- The lower outside surface of a survey drone's right tail panel; it shares the panel's bending and twist with an inner frame.
- Datum: panel plane, x aft from the nose, y outward from the aircraft's centre.
- Section: symmetric, 10% thick. Chord x 1116 to 1304 at y 42, and 1246 to 1343 at y 410.
- Upper skin: meets this one along the leading edge, on the chord plane.
- Control surface: hinge line from (1258, 42) to (1302, 410); leave at least 3 mm ahead of it.
- Inner frame: its surface lies 0.94 mm inside the outline.
- Ends: the tail's carrier stands at y 42 and the tail tip at y 410; the tip's spigot reaches 12 mm in between the skins and is bonded to both.
- Servo cover: 53.2 x 54.2 mm, flush, with a 0.4 mm gap all round; its window runs from 82 to 28 mm ahead of the hinge and 17 to 72 mm along it from the root.
- Panel screw: reached from below at (1165, 54).
- Load: 23 N on the whole panel, 4.3 N m at its root.
- Outdoors in sun; 100 a year.

A smooth outside and low weight decide this skin. PC-ABS sheet is vacuum-formed into a hollow tool, so the outer face takes the tool's shape. The skin is 0.75 mm at its thinnest, which leaves 0.19 mm for glue over the frame.

Because the section is symmetric and the skins part on the chord plane, this half is a shallow dish without undercuts. It leaves a one-piece tool freely, and one length from root to tip needs no joint in the airflow.

The router trims the rear edge 4 mm ahead of the hinge line, clear of the moving surface. It also cuts the servo window, with 5 mm corner radii, and a 6.5 mm hole for reaching the panel screw.

The bare skin would be too soft alone. Bonded to the frame and to the upper skin, it closes a box that resists twist. White paint keeps it cooler in the sun.

CAD program (build123d, mm):

```python
"""Right lower tail skin, in the panel's plane. x runs aft from a point 1101 mm behind the aircraft's nose, y outward from its centre, z up."""

import math
from bisect import bisect
from functools import cache
from build123d import *

COVER_WALL = 0.9
FLAP_WALL = 0.8
RIB = 1.2
END_RIB = 2
TAIL_WALL = (0.75, 0.19)
GAP, LEDGE, BOND, GLUE, RIM = 0.4, 4, 0.1, 0.15, 0.09  # round a cover, under its edge, in a bonded seat, over a flat rib, between a formed skin's rim and the plane that it parts on
PLATE = 2
MAGNET = (10, 3)
HATCH_SLOT = 2
TAIL_FOIL = (0.1, 0, 0)
EDGE = 1
TIP_EDGE = 6
SPIGOT = 12
NOSE_BEAD = 0.8
TAIL = ((0, 1101, 1300), (410, 1246, 1343))
TAIL_ROOT, TAIL_END_Y, TAIL_TIP = 42, TAIL[1][0], (150, 7, 52, 1306, 1397, 12, 32)
TAIL_TANG = (1165, 14, 6.5, 20)
RUDDERVATOR = dict(start=(1258, TAIL_ROOT, 0), end=(1302, TAIL_END_Y, 0), span=(13, 365), lugs=(34, 185, 340), horn=62, wire=(1, 350), throw=25)
WIRE, LUG, COVE, COVE_LIP, LIP, RAIL_WEB = 2, 6, 0.7, 2.3, 4, 1  # the cove's edge is blunt; the skins end a lip's length ahead of the hinge
LINK = 62
SERVO_LUGS = ((-11.5, -14), (25.5, -14))
SERVO_COVER, SERVO_COVER_SCREWS = (-20, 34, -45, 10), ((-15, -39), (29, 4))
X, Y, Z = Vector(1, 0, 0), Vector(0, 1, 0), Vector(0, 0, 1)
CUT = Mode.SUBTRACT


def slab(x0, x1, y0, y1, z0, z1):
    return Solid.make_box(abs(x1 - x0), abs(y1 - y0), abs(z1 - z0), Plane((min(x0, x1), min(y0, y1), min(z0, z1))))


def rod(at, way, d, start, end):
    """A cylinder on the line through at, from start to end along way."""
    way = Vector(way).normalized()
    return Solid.make_cylinder(d / 2, abs(end - start), Plane(Vector(at) + way * min(start, end), z_dir=way))


def pad(x0, x1, y0, y1, z0, z1, radius, grow=0):
    """An upright prism with round corners."""
    with BuildPart() as prism:
        with BuildSketch(Plane.XY.offset(min(z0, z1))):
            with Locations(((x0 + x1) / 2, (y0 + y1) / 2)):
                RectangleRounded(x1 - x0 + 2 * grow, y1 - y0 + 2 * grow, max(radius + grow, 1))
        extrude(amount=abs(z1 - z0))
    return prism.part


def oval(plane, length, width, start, end):
    return Solid.extrude(Face(Wire([Edge.make_ellipse(length / 2, width / 2, plane.offset(start))])), plane.z_dir * (end - start))


def plan_prism(corners):
    """An outline seen from above, drawn through the whole aircraft."""
    return Solid.extrude(Face(Wire.make_polygon([(x, y, -50) for x, y in corners])), Z * 450)


def slot(plane, length, width, start, end):
    with BuildPart() as prism:
        with BuildSketch(plane.offset(start)):
            SlotOverall(length, width)
        extrude(amount=end - start)
    return prism.part


def facing(at, way):
    return Location(Plane(at, z_dir=way))


def way_of(place, axis=Z):
    return (place * Pos(axis)).position - place.position


def foil_half(s, chord, shape):
    return 5 * shape[0] * chord * (0.2969 * math.sqrt(s) - 0.126 * s - 0.3516 * s ** 2 + 0.2843 * s ** 3 - 0.1036 * s ** 4) + (*shape, EDGE)[3] / 2 * s


def foil_mean(s, chord, shape):
    return chord * s * (4 * shape[1] * (1 - s) - shape[2])


def foil_point(v, chord, shape, inset=0):
    """Aft and up from the nose; v runs from -1 at the trailing edge below to 1 above."""
    at = lambda v: Vector(chord * v * v, foil_mean(v * v, chord, shape) + math.copysign(foil_half(v * v, chord, shape), v))
    way = (at(v + 0.02) - at(v - 0.02)).normalized()
    return at(v) + Vector(way.Y, -way.X) * inset


def foil_reach(chord, shape, inset):
    """The v at which the room inside ends."""
    low, high = 0.35, 1
    for _ in range(24 if inset else 0):
        middle = (low + high) / 2
        low, high = (middle, high) if foil_half(middle, chord, shape) > inset + 0.4 else (low, middle)
    return math.sqrt(high)


def foil(origin, up, lead, trail, shape, inset=0, relief=0):
    """A four-digit aerofoil through origin, with its thickness along up; with inset, the room inside it. Its nose is set back by relief."""
    reach = foil_reach(trail - lead, shape, inset)
    points = [Vector(origin) + X * (lead + p.X + relief * max(1 - (k / 3) ** 2, 0)) + up * p.Y for k in range(-10, 11) for p in [foil_point(reach * k / 10, trail - lead, shape, inset)]]
    return Wire([Edge.make_spline(points, parameters=list(range(21))), Edge.make_line(points[-1], points[0])])


def edges_at(plan, y):
    """Leading and trailing edge of a wing or tail at y."""
    k = min(max(bisect([r[0] for r in plan], y) - 1, 0), len(plan) - 2)
    f = (y - plan[k][0]) / (plan[k + 1][0] - plan[k][0])
    return [a + f * (b - a) for a, b in zip(plan[k][1:], plan[k + 1][1:])]


class Panel:
    """A tapered lifting surface along y, with its leading edge at height z, and an upturned tip with a round end."""

    def __init__(self, plan, shape, z, tip, root, wall, parting=0):
        self.plan, self.shape, self.z, self.tip, self.root, self.end, self.wall, self.inside = plan, shape, z, tip, root, plan[-1][0], wall[0], sum(wall)
        nose, tip_nose = (Vector(lead, y, z) for y, lead, _ in (plan[0], plan[-1]))
        aft = Vector(1, 0, -parting)
        self.parting = Location(Plane(nose, aft, aft.cross(tip_nose - nose)))

    def height(self, x, y, side=0):
        lead, trail = edges_at(self.plan, y)
        s, chord = (x - lead) / (trail - lead), trail - lead
        return self.z + foil_mean(s, chord, self.shape) + side * foil_half(s, chord, self.shape)

    def station(self, y, inset=0, relief=0):
        return foil((0, y, self.z), Z, *edges_at(self.plan, y), self.shape, inset, relief)

    def tip_station(self, run, inset=0):
        """The section that lies so far along the tip."""
        radius, cant, straight, tip_lead, tip_trail, tip_thick, dome = self.tip
        (y0, lead0, trail0), (y, lead, trail) = self.plan[-2:]
        bend = radius * math.radians(cant)
        whole, thick = bend + straight, self.shape[0] * (trail - lead)
        f, turn, beyond = run / whole, min(run, bend) / radius, max(run - bend, 0)
        sweep, taper = (lead - lead0) / (y - y0) * whole, (trail - trail0) / (y - y0) * whole
        lead, trail = lead + sweep * f + (tip_lead - lead - sweep) * f ** 2.4, trail + taper * f + (tip_trail - trail - taper) * f ** 2
        closing = lambda length: 1 - math.sqrt(1 - (0.97 * max(1 - (whole - run) / length, 0)) ** 2)
        corner, full = (trail - lead) / 2 * closing(dome), 1 - closing(tip_thick / 2)
        lead, trail, thick, edge = lead + corner, trail - corner, (thick + (tip_thick - thick) * f) * full, EDGE if inset else (EDGE + (TIP_EDGE - EDGE) * f ** 4) * full
        origin = (0, y + radius * math.sin(turn) + beyond * math.cos(turn), self.z + radius * (1 - math.cos(turn)) + beyond * math.sin(turn))
        return foil(origin, Vector(0, -math.sin(turn), math.cos(turn)), lead, trail, (thick / (trail - lead), *(v * (1 - f * f) for v in self.shape[1:]), edge), inset)

    @cache
    def skin(self, y0, y1, inset=0, relief=0):
        kinks = [row[0] for row in self.plan[1:-1] if y0 < row[0] < y1]
        return Solid.make_loft([self.station(y, inset, relief) for y in (y0, *kinks, y1)], ruled=True)

    def lining(self, y0, y1, more=0):
        """The room that ribs and fittings are bonded in; it clears the bead of glue in the leading edge."""
        return self.skin(y0, y1, self.inside + more, NOSE_BEAD)

    def tip_skin(self, inset=0):
        """The room inside ends short of the round end."""
        radius, cant, straight, *_, dome = self.tip
        plain = radius * math.radians(cant) + straight - dome
        count = round(plain / 12)
        runs = [plain * k / count for k in range(count + 1)] + [plain + dome * math.sin(k * math.pi / 14) for k in range(1, 8) if not inset]
        return Solid.make_loft([self.tip_station(run, inset * 1.15) for run in runs])

    def tip_piece(self, aft, collars=(), holes=()):
        """The hollow tip, with a spigot that lies between the skins as far back as aft."""
        x = (edges_at(self.plan, self.end)[0] + aft) / 2
        with BuildPart() as room:
            add(self.tip_skin(FLAP_WALL))
            cut_each([slab(0, 1500, self.end - 1, self.end + END_RIB, -50, 400)], collars)
        with BuildPart() as tip:
            add(self.tip_skin())
            add(room.part, mode=CUT)
            add(self.lining(self.end - SPIGOT, self.end + 1) & slab(0, aft, 0, 1200, -50, 400))
            cut_each([oval(Plane((x, self.end, self.height(x, self.end)), X, Y), 1.7 * (aft - x), 1.15 * (self.height(x, self.end, 1) - self.height(x, self.end)), -SPIGOT - 1, END_RIB + 1)], holes)
        return tip.part

    def flat(self, x, y, side):
        """A point of the upper (1) or lower (-1) skin, seen square to the plane on which the two are bonded."""
        return (self.parting.inverse() * Pos(x, y, self.height(x, y, side))).position

    def window(self, side, x0, x1, y0, y1, radius, grow=0, place=Location()):
        """An opening's outline in that plane."""
        middle = (place * Pos((x0 + x1) / 2, (y0 + y1) / 2)).position
        with BuildSketch() as outline:
            with Locations(tuple(self.flat(middle.X, middle.Y, side))[:2]):
                RectangleRounded(x1 - x0 + 2 * grow, y1 - y0 + 2 * grow, radius + grow, place.orientation.Z)
        return outline.sketch.face()

    def form(self, inset=0):
        """What the skins' tools are hollowed to; with inset, the room inside the skins."""
        return self.parting.inverse() * self.skin(self.root - 20 - inset, self.end + 20 + inset, inset)

    @cache
    def sheet(self, side, edge):
        """A skin, trimmed to its rear edge."""
        corners = [tuple(self.flat(x, y, side))[:2] for x, y in edge]
        root, end = corners[0][1] + BOND, corners[-1][1] - BOND
        with BuildPart() as sheet:
            add(plan_prism([(-10, root), (corners[0][0], root), *corners[1:-1], (corners[-1][0], end), (-10, end)]) & slab(-20, 400, -20, 1200, side * RIM, side * 40))
            add(self.form(), mode=Mode.INTERSECT)
            add(self.form(self.wall), mode=CUT)
        return sheet.part

    def pierced(self, side, edge, windows, holes):
        """The skin with its windows, and its holes (x, y, diameter)."""
        with BuildPart() as sheet:
            add(self.sheet(side, edge))
            cut_each([Solid.extrude(window, Z * side * 40) for window in windows] + [rod(self.flat(x, y, side), Z, d, -6, 6) for x, y, d in holes])
        return sheet.part

    def plate_rib(self, y, aft, spar):
        """A flat rib whose outer face lies at y: x aft, y up. It ends at aft; spar is the x, z and diameter of the tube that passes it, or None."""
        lead, trail = edges_at(self.plan, y)
        reach = math.sqrt((aft - lead) / (trail - lead))
        points = [Vector(lead + NOSE_BEAD * max(1 - (k / 6) ** 2, 0), self.z) + foil_point(reach * math.copysign((abs(k) / 16) ** 1.3, k), trail - lead, self.shape, self.wall + GLUE) for k in range(-16, 17)]
        marks = [(lead, 16), *([(spar[0], spar[2])] if spar else []), (aft, 0)]
        with BuildPart() as rib:
            with BuildSketch():
                with BuildLine():
                    for k in range(0, 32, 2):
                        ThreePointArc(*points[k:k + 3])
                    Line(points[-1], points[0])
                make_face()
                if spar:
                    with Locations(spar[:2]):
                        Circle(spar[2] / 2 + 2 * BOND, mode=CUT)
                for (a, before), (b, after) in zip(marks, marks[1:]):
                    a, b = a + before / 2 + 6, b - after / 2 - 6
                    high = 2 * min(self.height(x, y, 1) - self.height(x, y) for x in (a + 4, b - 4)) - 8
                    if high > 6.5 and b - a > high + 2:
                        ends = [Vector(x, self.height(x, y)) for x in (a + high / 2, b - high / 2)]
                        SlotCenterPoint((ends[0] + ends[1]) / 2, ends[1], math.floor(high), mode=CUT)
            extrude(amount=PLATE)
        return rib.part

    def rib(self, y, thick, posts, aft):
        """A rib's plate, with oval windows between the posts (x, width) that pass through it."""
        lead = edges_at(self.plan, y)[0]
        marks = [(lead, 10), *sorted(posts), (aft, 10)]
        spans = [(a + w / 2 + 2, b - v / 2 - 2) for (a, w), (b, v) in zip(marks, marks[1:])]
        with BuildPart() as plate:
            add(slab(lead - 30, lead + 340, y - thick / 2, y + thick / 2, self.z - 30, self.z + 30))
            for a, b in spans:
                x = (a + b) / 2
                high = 1.25 * (self.height(x, y, 1) - self.height(x, y))
                if b - a > 9:
                    add(oval(Plane((x, y, self.height(x, y)), X, Y), b - a, min(high, b - a - 1), -thick, thick), mode=CUT)
        return plate.part


tail = Panel(TAIL, TAIL_FOIL, 0, TAIL_TIP, TAIL_ROOT, TAIL_WALL)


class Cover:
    """A flush cover on a ledge. skin(inset) is the body that it lies in and outline(grow) its edge; each screw is the place where the cover's boss meets its post, with z outward.
    The last screws, as many as slotted says, stand in slots along x."""

    def __init__(self, skin, wall, outline, screws=(), fixing="tapping", slotted=0):
        self.skin, self.wall, self.outline, self.screws, self.slotted = skin, wall, outline, screws, slotted
        self.boss, self.clear, self.head, self.pilot, self.deep = {"tapping": (7, 2.4, 4.6, 1.7, 6), "insert": (11, 3.4, 6.2, 4, 7.5), "magnet": (MAGNET[0] + 3, 0, 0, MAGNET[0] + BOND, MAGNET[1])}[fixing]
        self.heads = [s * Pos(0, 0, 1.5) for s in screws]

    def round(self, d, start, end):
        return [rod(s.position, way_of(s), d, start, end) for s in self.screws]

    def screw_ways(self, d, start, end):
        plain = len(self.screws) - self.slotted
        return self.round(d, start, end)[:plain] + [slot(Plane(s.position, X, way_of(s)), d + HATCH_SLOT, d, start, end) for s in self.screws[plain:]]

    def frame(self):
        """What the frame under the skin gains: the ledge and the posts."""
        return [self.outline(3.5) - self.skin(self.wall + 1.3), *self.round(self.boss + 3.4, -self.deep - 1, 20)]

    def opening(self):
        """What it loses."""
        window = self.outline(-LEDGE).cut(*self.round(self.boss + 3, -40, 40)) if self.screws else self.outline(-LEDGE)
        return [[window], self.round(self.boss + 0.6, 0, 20) + self.round(self.pilot, -self.deep, 1)]

    def lid(self, lugs=(), holes=()):
        with BuildPart() as room:
            add(self.skin(self.wall))
            add([*self.round(self.boss, 0, 20), *lugs], mode=CUT)
        with BuildPart() as lid:
            add(self.outline(-GAP).fuse(*lugs) if lugs else self.outline(-GAP))
            add(self.skin(0), mode=Mode.INTERSECT)
            add(room.part, mode=CUT)
            add([*(self.screw_ways(self.clear, -1, 2) + self.screw_ways(self.head, 1.5, 20) if self.head else self.round(self.pilot, -1, self.deep)), *holes], mode=CUT)
        return lid.part


def cut_each(*groups):
    for tools in groups:
        if tools:
            add(list(tools), mode=CUT)


class Flap:
    """A round-nosed control surface on a panel. Its own y runs along the hinge, and x aft."""

    def __init__(self, panel, start, end, span, lugs, horn, wire, throw):
        self.panel, self.span, self.lugs, self.horn, self.wire, self.throw = panel, span, lugs, horn, wire, throw
        along = (Vector(end) - Vector(start)).normalized()
        self.place = Location(Plane(start, along.cross(Z), Z))
        self.servo = self.place * Pos(-LINK, horn, 0)

    def sizes(self, y):
        """Nose radius, chord and height of the trailing edge."""
        at, aft, chord = (self.place * Pos(0, y)).position, way_of(self.place, X), 0
        for _ in range(4):
            edge = at + aft * chord
            chord = (edges_at(self.panel.plan, edge.Y)[1] - at.X) / aft.X
        return self.panel.height(at.X, at.Y, 1) - self.panel.height(at.X, at.Y), chord, self.panel.height(edge.X - 0.01, edge.Y) - at.Z

    def profile(self, y, inset):
        (r, chord, drop), (r1, chord1, drop1) = self.sizes(self.span[0]), self.sizes(self.span[1])
        f = (y - self.span[0]) / (self.span[1] - self.span[0])
        r, chord, drop = r + f * (r1 - r), chord + f * (chord1 - chord), drop + f * (drop1 - drop)
        used = 1 - (inset / (r - EDGE / 2) if inset else 0)
        point = lambda x, z: Vector(x, y, z)
        upper, lower = (point(chord * used, drop * used + s * EDGE / 2) for s in (1, -1))
        r -= inset
        return Wire([Edge.make_three_point_arc(point(0, -r), point(-r, 0), point(0, r)), Edge.make_line(point(0, r), upper), Edge.make_line(upper, lower), Edge.make_line(lower, point(0, -r))])

    def cove(self, grow=0):
        """The room that the surface swings in."""
        wires = []
        for y in (self.span[0] - 1 - grow, self.span[1] + 1 + grow):
            r = self.sizes(y)[0] + COVE + grow
            lip, point = Vector(-math.sqrt(r * r - (r - COVE_LIP) ** 2), 0, r - COVE_LIP), lambda x, z: Vector(x, y, z)
            corners = [point(lip.X, lip.Z), point(lip.X, 30), point(120, 30), point(120, -30), point(lip.X, -30), point(lip.X, -lip.Z)]
            wires.append(Wire([Edge.make_three_point_arc(corners[-1], point(-r, 0), corners[0]), *(Edge.make_line(a, b) for a, b in zip(corners, corners[1:]))]))
        return self.place * Solid.make_loft(wires, ruled=True)

    def lug_radius(self, y):
        return max(0.6 * self.sizes(y)[0], 2.6)

    def cove_with_lugs(self):
        lugs = []
        for y in self.lugs:
            r = self.lug_radius(y)
            root = [slab(-20, x, y - LUG / 2, y + LUG / 2, -z, z) for x, z in ((0, r - 0.3), (-r - 0.2, 31))]
            lugs.append(self.place * rod((0, y, 0), Y, 2 * r, -LUG / 2, LUG / 2).fuse(*root))
        return self.cove().cut(*lugs)

    def hinge_x(self, y):
        at, along = self.place.position, way_of(self.place, Y)
        return at.X + along.X / along.Y * (y - at.Y)

    def rail_x(self, y):
        """The front of the hinge rail."""
        return self.hinge_x(y) - self.panel.height(self.hinge_x(y), y, 1) + self.panel.height(self.hinge_x(y), y) - COVE - RAIL_WEB

    def rail(self):
        """The block behind the skins' edge from which the cove is cut."""
        return plan_prism([(x, y) for y, way in ((self.place.position.Y, 1), (self.panel.end, -1)) for x in (self.rail_x(y), self.hinge_x(y) + 6)[::way]])

    def wire_hole(self, d, start, end):
        return self.place * rod((0, 0, 0), Y, d, start, end)

    def surface(self, y0, y1, solid=(), holes=()):
        inside = [y for y in self.lugs if y0 < y < y1]
        with BuildPart() as room:
            add(Solid.make_loft([self.profile(y, FLAP_WALL) for y in (y0 + RIB, y1 - RIB)], ruled=True))
            add([slab(-20, self.lug_radius(y) + 2, y - LUG / 2 - 2.5, y + LUG / 2 + 2.5, -20, 20) for y in inside], mode=CUT)
            cut_each(solid, [slab(-20, 24, self.horn - 3, self.horn + 3, -20, 20)] * (y0 < self.horn < y1))
        with BuildPart() as surface:
            add(Solid.make_loft([self.profile(y, 0) for y in (y0, y1)], ruled=True))
            add(room.part, mode=CUT)
            add([slab(-20, self.lug_radius(y) + 0.8, y - LUG / 2 - 0.3, y + LUG / 2 + 0.3, -20, 20) for y in inside], mode=CUT)
            add(rod((0, 0, 0), Y, WIRE + 0.3, y0 - 1, y1 + 1), mode=CUT)
            cut_each(holes, [slab(HORN_FOOT[0] - BOND, HORN_FOOT[1] + BOND, self.horn - PLATE / 2 - BOND, self.horn + PLATE / 2 + BOND, -20, HORN_FOOT[2])] * (y0 < self.horn < y1))
            add([oval(Plane((self.sizes(y)[1] * 0.36, y, self.sizes(y)[2] * 0.36), X, Y), 8, self.sizes(y)[0] * 0.7, -2, 2) for y in (y0, y1) if y in self.span], mode=CUT)  # powder ways
        return surface.part

    def cover(self, skin):
        screws = [self.servo * Pos(x, y) for x, y in SERVO_COVER_SCREWS]
        screws = [facing((p.position.X, p.position.Y, self.panel.height(p.position.X, p.position.Y, -1) + 3.8), -Z) for p in screws]
        return Cover(skin, COVER_WALL, lambda grow: self.servo * pad(*SERVO_COVER, -25, -2, 5, grow), screws)

    def cover_window(self):
        return self.panel.window(-1, *SERVO_COVER, 5, place=self.servo)

    def servo_posts(self):
        """Each hangs from a wall that stands on the cover's ledge; the rear wall runs on to the rail."""
        (front, y), (rear, _) = SERVO_LUGS
        tools = [*(rod((x, y, 0), Z, 6, 1, 25) for x, y in SERVO_LUGS), slab(front - 6, front, y - 2, y + 2, 1, 25), slab(rear, rear + 6, y - 2, y + 2, 1, 25),
                 slab(front - 7, front - 5, y - 4, y + 4, -25, 25), slab(rear + 5, rear + 7, y - 4, y + 4, -25, 25), slab(rear + 6, LINK, y - RIB, y + RIB, -25, 25)]
        return [self.servo * tool for tool in tools]

    def servo_pilots(self):
        return [self.servo * rod((x, y, 0), Z, 1.7, 0, 6.3) for x, y in SERVO_LUGS]

    def arm_slot(self):
        return [self.servo * pad(-10, 10, -2.5, 2.5, -25, 0, 2)]


HORN_FOOT = (4, 20, 2)  # from, to and top of the horn's foot in the surface
ruddervator = Flap(tail, **RUDDERVATOR)
TAIL_SCREW = facing((TAIL_TANG[0], TAIL_ROOT + 12, -5.5), -Z)
TAIL_EDGE = tuple((ruddervator.hinge_x(y) - LIP, y) for y in (TAIL_ROOT, TAIL_END_Y))  # where the skins end


def tail_openings(side):
    return ([ruddervator.cover_window()], [(*tuple(TAIL_SCREW.position)[:2], 6.5)]) if side < 0 else ([], [])


result = tail.pierced(-1, TAIL_EDGE, *tail_openings(-1))
```
